- White front half of a robot's ball head, 140 mm across.
- Datum: ball centre, Z to the face, Y to the crown.
- Rear half meets it at Z = 0, with six 2.9 mm screws at radius 61, seats at Z = 8. Cups on the rear half, 1.2 mm deep, centre it on the screw bosses; its lip, 136.9 mm across, reaches in to Z = 2.
- Inner frame: four 2.9 mm screws at radius 56, at 25, 155, 205 and 335 degrees, seats at Z = 22.
- Black face disc, 109 x 2 mm, flush at Z = 42. Behind it: display 76.9 x 63.9 mm, centred at Y = -3.5; camera ring, 15 mm flange, at Y = 42.6; microphone in an 8.4 mm boot at Y = -51.2, which hears through a notch in the disc's lower edge, 7 mm wide and 0.9 mm deep.
- Two lamps, 10.4 mm across, shine forward at X = ±42.8, Y = 42.8, behind lenses 9.6 mm across. Their front is at Z = 35.5; the metal plate that carries them has its front at Z = 34.5.
- Lamp light must not leak into face or camera.
- 10,000 a year; seen from close by.

The lamps don't fit a plain ball. They sit 60.5 mm from the axis, while at Z = 42 the ball is only 56 mm in radius. So two tubes, 15.4 mm across, grow out of it like ears, flush with the face. A thin wall parts lens from disc; stray light behind it needs a test. The ball's hollow cuts into the tubes: between the ledge at Z = 38 and the lamp's front at Z = 35.5, a plain bore would be open toward the axis, 6 to 9 mm wide, and let lamp light in behind face and camera. So a 1.5 mm wall round the bore closes this opening, from the ledge down to Z = 35. It ends 0.5 mm behind the lamp's front, so no light gets there straight, and 0.5 mm clear of the metal plate. Light thrown back can still creep through the 0.6 mm gap round the lamp's edge, and white ABS this thin may glow; the same test must cover both.

The tubes run parallel to Z, and I keep everything else that way too: bosses, screw holes, microphone seat, windows. The ABS shell then leaves a two-part mould without slides. The tubes' 2 degree draft helps, and a 1.2 mm blend joins them to the ball.

The wall is 2.5 mm, but only 1 mm below Z = 2.5, where it clears the rear half's lip. A 2 mm ledge behind the face disc carries it, with windows for display and camera ring. The disc's recess is 109.4 mm across, which leaves a thin white rim.

Six bosses, each tied to the wall by a rib, take the rear half's screws, and four more hold the frame.

The part in FreeCAD (millimetres):

```python
"""Front shell."""

import math
import FreeCAD as App
import Part
from FreeCAD import Vector

DRAFT = 0.75
PLATE = 2.5
RIB = 1.5
LEAD = 0.3  # lead-in chamfer
PLAY = 0.2  # between moulded faces that slip together
BIG, SMALL = 2.9, 2.2  # thread-forming screws
PILOT = {BIG: 2.3, SMALL: 1.7}
BOSS = {BIG: 6.4, SMALL: 4.8}
BOOT_D = 8.4
BOOT_L = 4.2
BALL_R, FACE_Z, FACE_D, SEAM = 70, 42, 109, 0.2
EAR_XY = 42.8
EAR_D = 15.4
EAR_DRAFT = 2
EAR_BLEND = 1.2
EAR_LENS_D = 9.6
CAMERA_Y = 42.6
CAMERA_RING_D = 12
HEAD_SCREW_R = 61
HEAD_SCREWS = 6
HEAD_WALL, LENS_T, LEDGE_Z, HEAD_JOINT_Z, LIP_H, LIP_T = 2.5, 2, 38, 8, 2, 0.9
EAR_BORE_D = 11.4
EAR_WALL_Z = 35  # behind the lamp's front, and clear of the plate that carries it
CALL_MIC_Y = -51.2
CALL_SEAT_Z = 38.2
CALL_PORT_D = 6
CALL_DUCT = (8.8, 8, 0.8)
LENS_Z = FACE_Z - LENS_T
DISPLAY = (76.9, 63.9)
DISPLAY_Y = -3.5
FRAME_Z = 19.5
FRAME_SCREW_R = 56
FRAME_SCREW_ANGLES = (25, 155, 205, 335)
FRAME_TOP = FRAME_Z + PLATE

Z = Vector(0, 0, 1)


def polar(radius, degrees):
    return radius * math.cos(math.radians(degrees)), radius * math.sin(math.radians(degrees))


def lean(height, degrees=DRAFT):
    return abs(height) * math.tan(math.radians(degrees))


def turned(*corners):
    """A solid of revolution about Z through (radius, height) corners."""
    points = [Vector(r, 0, z) for r, z in corners]
    return Part.Face(Part.makePolygon(points + points[:1])).revolve(Vector(), Z, 360)


def ball(radius, low, high):
    """A slice of a sphere between two heights."""
    angles = [math.degrees(math.asin(z / radius)) for z in (low, high)]
    return Part.makeSphere(radius, Vector(), Z, angles[0], angles[1], 360)


def peg(d, tip, root, draft=DRAFT):
    """A boss or core pin along Z, d across at its tip and wider toward its root."""
    return turned((0, tip), (d / 2, tip), (d / 2 + lean(root - tip, draft), root), (0, root))


def pilot(screw, mouth, end):
    """The cored hole for a thread-forming screw, with a lead-in and the least draft."""
    r = PILOT[screw] / 2 + 0.04
    return turned((0, mouth), (r + LEAD, mouth), (r, mouth + math.copysign(LEAD, end - mouth)), (r - lean(end - mouth, 0.55), end), (0, end))


def oblong(length, width, x=0, y=0, z=0, corner=0):
    """A rectangular outline about (x, y) at the height z, its corners rounded if asked."""
    signs = [(1, 1), (-1, 1), (-1, -1), (1, -1)]
    a, b = length / 2 - corner, width / 2 - corner
    centres = [Vector(x + i * a, y + j * b, z) for i, j in signs]
    if not corner:
        return Part.makePolygon(centres + centres[:1])
    edges = []
    for k, centre in enumerate(centres):
        following = centres[(k + 1) % 4]
        out = Vector(*polar(corner, 90 * (k + 1)), 0)
        edges.append(Part.makeCircle(corner, centre, Z, 90 * k, 90 * (k + 1)))
        edges.append(Part.makeLine(centre + out, following + out))
    return Part.Wire(edges)


def drafted(length, width, root, tip, x=0, y=0, corner=0):
    """An oblong raised from the height root to the height tip, narrowing by the draft angle."""
    inset = lean(tip - root)
    return Part.makeLoft([
        oblong(length, width, x, y, root, corner),
        oblong(length - 2 * inset, width - 2 * inset, x, y, tip, corner - inset if corner else 0),
    ], True, True)


def around(radius, count, start=0):
    return [polar(radius, start + 360 * k / count) for k in range(count)]


def at(places, solid):
    """Copies of a solid at (x, y) places, each with its X axis pointing away from the centre."""
    return [solid.rotated(Vector(), Z, math.degrees(math.atan2(y, x))).translated(Vector(x, y, 0)) for x, y in places]


EARS = [(side * EAR_XY, EAR_XY) for side in (1, -1)]
HEAD_WELLS = around(HEAD_SCREW_R, HEAD_SCREWS)
FRAME_SCREWS = [polar(FRAME_SCREW_R, angle) for angle in FRAME_SCREW_ANGLES]
CALL_MIC = [(0, CALL_MIC_Y)]
ROOM_R = BALL_R - HEAD_WALL
LIP_R = ROOM_R + LIP_T
RING_FLANGE_D = CAMERA_RING_D + 3


def front_room():
    """The hollow of the front shell and its ears, before bosses."""
    room = ball(ROOM_R, 0, LEDGE_Z)
    room = room.cut(at(EARS, peg(EAR_BORE_D + 2 * RIB, EAR_WALL_Z, FACE_Z)))  # leaves a wall that keeps lamp light from face and camera
    room = room.fuse(at(EARS, peg(EAR_BORE_D, LEDGE_Z, 4, 1.5))).removeSplitter()
    room = room.fuse(turned((0, -1), (LIP_R + 0.6, -1), (LIP_R + 0.5, LIP_H + 0.5), (0, LIP_H + 0.5)))  # clears the rear half's lip: the cups on its screw tubes locate the halves
    return room.removeSplitter()


room = front_room()
rib = drafted(7, RIB + 0.4, LEDGE_Z - 6, HEAD_JOINT_Z + 2.5, x=HEAD_SCREW_R + 4)
for angle in range(0, 360, 360 // HEAD_SCREWS):  # bosses, each tied to the wall by a rib
    room = room.cut(rib.rotated(Vector(), Z, angle))
room = room.cut(at(HEAD_WELLS, peg(BOSS[BIG], HEAD_JOINT_Z, FACE_Z)))
room = room.cut(at(FRAME_SCREWS, peg(BOSS[BIG], FRAME_TOP, FACE_Z)))
room = room.cut(at(CALL_MIC, peg(BOOT_D + 2.6, CALL_SEAT_Z - BOOT_L + 0.5, FACE_Z)))

shell = ball(BALL_R, SEAM, FACE_Z).rotated(Vector(), Z, -90)
ear = peg(EAR_D, FACE_Z, 3, EAR_DRAFT).rotated(Vector(), Z, 180)
shell = shell.fuse(at(EARS, ear)).removeSplitter()
shell = shell.makeFillet(EAR_BLEND, [e for e in shell.Edges if isinstance(e.Curve, Part.BSplineCurve)])
front = max(shell.Faces, key=lambda face: face.CenterOfMass.z)
shell = shell.makeFillet(0.6, front.Edges)
shell = shell.cut(room)
shell = shell.cut(peg(FACE_D + 2 * PLAY, LENS_Z, FACE_Z + 1, 1))

# the ledge's windows
window = Part.Face(oblong(DISPLAY[0] + 0.6, DISPLAY[1] + 0.6, y=DISPLAY_Y, z=LEDGE_Z - 0.5, corner=0.5))
shell = shell.cut(window.extrude(Vector(0, 0, 3)))
shell = shell.cut(Part.makeCylinder(RING_FLANGE_D / 2 + 0.2, 3, Vector(0, CAMERA_Y, LEDGE_Z - 0.5)))

shell = shell.cut(at(CALL_MIC, peg(BOOT_D - 0.3, CALL_SEAT_Z, CALL_SEAT_Z - BOOT_L)))
shell = shell.cut(at(CALL_MIC, peg(CALL_PORT_D, LENS_Z, CALL_SEAT_Z)))
shell = shell.cut(drafted(*CALL_DUCT[:2], LENS_Z, LENS_Z - CALL_DUCT[2], y=(CALL_DUCT[1] - FACE_D) / 2, corner=2))
shell = shell.cut(at(EARS, turned((0, LEDGE_Z), (3.6, LEDGE_Z), (3.6, LENS_Z), ((EAR_LENS_D + PLAY) / 2, LENS_Z), ((EAR_LENS_D + PLAY) / 2 + 0.05, FACE_Z), (0, FACE_Z))))
shell = shell.cut(at(HEAD_WELLS, pilot(BIG, HEAD_JOINT_Z, 27)))
shell = shell.cut(at(FRAME_SCREWS, pilot(BIG, FRAME_TOP, LEDGE_Z - 2)))

result = shell
Part.show(result)
```
